Please design the plate that holds a robot's pedestal to the floor. A square tube, 200 mm outside with 8 mm walls and 20 mm corners, is welded upright on its centre, and another plate closes the tube's top. The plate stands on a concrete slab inside a free patch 450 mm square, and M12 floor anchors with 24 mm washers hold it. Where they go is up to you, but a socket must get onto each nut beside the tube.

The robot weighs 183 kg in all. At worst it tips the pedestal with 3 kN m in any direction and twists it with 1.5 kN m. The booth is dusty and sometimes wet, and people walk round the foot. We need 1,000 a year.

Tipping in any direction decides this plate, so the anchors surround the tube: eight on a 320 mm square, at its corners and mid-sides. That leaves 60 mm from tube to anchor for a socket and 30 mm to the edge of a 380 mm plate.

Tipped over an edge, three anchors share 3,000 / 0.35 = 8.6 kN. At the tube's face this bends the plate with 8,600 × 60 / (380 × 15² / 6) = 36 MPa. Tipped over a corner, one anchor may take 6.2 kN at 93 mm from the tube, roughly 85 MPa. Plate of S235, 15 mm thick, carries both and welds readily.

The outline is laser-cut with 24 mm corners, and the 13.5 mm anchor holes are drilled in a jig. Two 6.6 mm holes inside the tube vent it. The upper edge has a 1 mm chamfer, because hands and shoes meet it. Paint follows welding.

The part in FreeCAD (millimetres):

```python
"""Floor plate."""

import math
import FreeCAD as App
import Part
from FreeCAD import Vector

CLEAR = {2.5: 2.9, 3: 3.4, 4: 4.5, 5: 5.5, 6: 6.6, 8: 9, 10: 11, 12: 13.5, 16: 18}


def polar(r, angle):
    return r * math.cos(math.radians(angle)), r * math.sin(math.radians(angle))


def circle(d, count, first=0):
    return [polar(d / 2, first + 360 * k / count) for k in range(count)]


def corners(length, width):
    return [(i * length / 2, j * width / 2) for i, j in ((-1, -1), (1, -1), (1, 1), (-1, 1))]


FLOOR_PLATE, FLOOR_PLATE_T, FLOOR_PLATE_R = 380, 15, 24
ANCHOR_SQUARE, ANCHOR_D = 320, 12
ANCHOR_SPOTS = corners(ANCHOR_SQUARE, ANCHOR_SQUARE) + circle(ANCHOR_SQUARE, 4)
FLOOR_VENTS = circle(140, 2)  # they air the column, and hold its plates on the mill
PLATE_CHAMFER = 1  # on the cut edges that a hand meets


def drills(spots, d):
    return [Part.makeCylinder(d / 2, FLOOR_PLATE_T + 2, Vector(x, y, -1)) for x, y in spots]


plate = Part.makeBox(FLOOR_PLATE, FLOOR_PLATE, FLOOR_PLATE_T, Vector(-FLOOR_PLATE / 2, -FLOOR_PLATE / 2, 0))
upright = [e for e in plate.Edges if abs(e.CenterOfMass.z - FLOOR_PLATE_T / 2) < 0.01]
plate = plate.makeFillet(FLOOR_PLATE_R, upright)
top = [e for e in plate.Edges if e.CenterOfMass.z > FLOOR_PLATE_T - 0.01]
plate = plate.makeChamfer(PLATE_CHAMFER, top)
plate = plate.cut(drills(ANCHOR_SPOTS, CLEAR[ANCHOR_D]) + drills(FLOOR_VENTS, CLEAR[6]))

result = plate
Part.show(result)
```
